Hydrogen at 3 bar must stay inside a 108 mm square, 2.1 mm thick plastic cell frame when a membrane on one face and a metal plate on the other are clamped flush against it, at 5 to 60 °C. Both faces have a groove 1.8 mm wide and 0.55 mm deep; seen from the plate and measured from the frame's centre, its middle line, rounded to a 3.5 mm radius at the corners, follows a 77.8 mm square, with bays out to 49.1 mm above or below the centre round the manifolds at (−20.5, 44), (20.5, 44) and (20.5, −44), each bay 19.2 mm wide, and on the plate face it leaves out the stretch between the window and the hydrogen manifold at (20.5, 44). Eight 1 mm holes join the two grooves at x = ±38.9, y = ±10 and ±30; each of 10,000 frames a year needs its seal, which must not get lost or shift during stacking.

A loose ring this thin would twist as the layers go on, so the seal is moulded straight onto its frame. Silicone flows through the eight 1 mm holes and ties the beads on both faces into one piece. These holes lie only along the two sides, though. The runs above and below, with all three bays, go over 90 mm from tie to tie, and plain silicone hardly sticks to the frame: held by the ties alone, the bead could lift out there and be pinched. So the groove floors are coated before moulding with a silicone primer suited to the frame's plastic, and both beads bond to them along their whole length as they cure.

Soft silicone, 50 Shore A, seals at low force and stays elastic over the whole temperature range. The bead is 1.1 mm wide and 0.75 mm high, so it stands 0.2 mm proud. Clamped flush, it is squeezed 27%. Rubber hardly changes volume, so the groove needs spare room: the bead fills 0.825 of 0.99 mm², or 83%. A bead 1.0 mm high and equally wide would overfill the groove and hold the frame off its neighbours.

Toward the membrane the bead is closed round the window and all three manifolds. Toward the plate it leaves the hydrogen bay open to the window, so gas can get out, and still rings the other two manifolds.

CAD program (FreeCAD, mm):

```python
"""Cathode seal. x and y start at the frame's centre, z at its membrane face; the plate lies toward +z."""

import math

import FreeCAD as App
import Part
from FreeCAD import Vector

ANODE_WINDOW = 74
POROUS_T = 1
MESH_T = 1.1
FRAME_T = MESH_T + POROUS_T  # the frame stops the squeeze of its seal
PORT_X, PORT_Y = 20.5, 44
OXYGEN, HYDROGEN = (-PORT_X, PORT_Y), (PORT_X, PORT_Y)
WATER = (PORT_X, -PORT_Y)  # diagonally across from the oxygen outlet
PORTS = [OXYGEN, HYDROGEN, WATER]
CATHODE_PORTS = [HYDROGEN]
MANIFOLD_L, MANIFOLD_W = 14, 5
GROOVE_W, GROOVE_DEPTH, GROOVE_LAND = 1.8, 0.55, 1
BEAD_W, BEAD_H = 1.1, 0.75  # free, 50 Shore A; squeezed 27%, it fills 83% of its groove
LOOP, LOOP_R = ANODE_WINDOW + 2 * GROOVE_LAND + GROOVE_W, 3.5  # the beads' middle line round the window
BAY_H = 2 * PORT_Y - LOOP
BAY_L = BAY_H + MANIFOLD_L - MANIFOLD_W
TIE_D, TIE_GRID = 1, (LOOP, 20, 2, 4)  # the silicone runs through the frame here and ties its two beads together


def bay(port):
    return port[0], math.copysign(LOOP / 2, port[1])


def block(center, length, width, height, radius=0):
    """A box on the XY plane, centred in x and y, with rounded upright edges."""
    x, y = center
    box = Part.makeBox(length, width, height, Vector(x - length / 2, y - width / 2, 0))
    if radius:
        box = box.makeFillet(radius, [e for e in box.Edges if e.BoundBox.ZLength > height / 2])
    return box


def seal_track(width, height, open_ports):
    """A loop round the window with a bay round each manifold; the bays of the open ports join the window's room."""
    bays = [bay(port) for port in PORTS]
    outer = [block(c, BAY_L + width, 2 * BAY_H + width, height, LOOP_R + width / 2) for c in bays]
    inner = [block(c, BAY_L - width, 2 * BAY_H - width, height, LOOP_R - width / 2) for c in bays]
    rings = [o.cut(i) for o, i in zip(outer, inner)]
    track = block((0, 0), LOOP + width, LOOP + width, height, LOOP_R + width / 2).multiFuse(rings)
    track = track.cut(block((0, 0), LOOP - width, LOOP - width, height, LOOP_R - width / 2))
    for port in open_ports:
        track = track.cut(block(bay(port), BAY_L - width, width, height))
    return track.removeSplitter()


def frame_level(side, depth):
    """The height of a plane below a frame's front face (side 1) or rear face (side -1)."""
    return FRAME_T / 2 + side * (FRAME_T / 2 - depth)


def tracks(width, height, open_ports, plate_side):
    """Rise from both groove floors, which are primed to bond them; the track toward the membrane is closed all round."""
    pair = []
    for side, ports in ((plate_side, open_ports), (-plate_side, [])):
        floor = frame_level(side, GROOVE_DEPTH)
        z = min(floor, floor + side * height)
        pair.append(seal_track(width, height, ports).translated(Vector(0, 0, z)))
    return pair


open_ports = CATHODE_PORTS
plate_side = 1

dx, dy, nx, ny = TIE_GRID
ties = [
    Part.makeCylinder(TIE_D / 2, FRAME_T, Vector((i - (nx - 1) / 2) * dx, (j - (ny - 1) / 2) * dy, 0))
    for i in range(nx)
    for j in range(ny)
]

front, rear = tracks(BEAD_W, BEAD_H, open_ports, plate_side)
result = front.multiFuse([rear] + ties).removeSplitter()
Part.show(result)
```
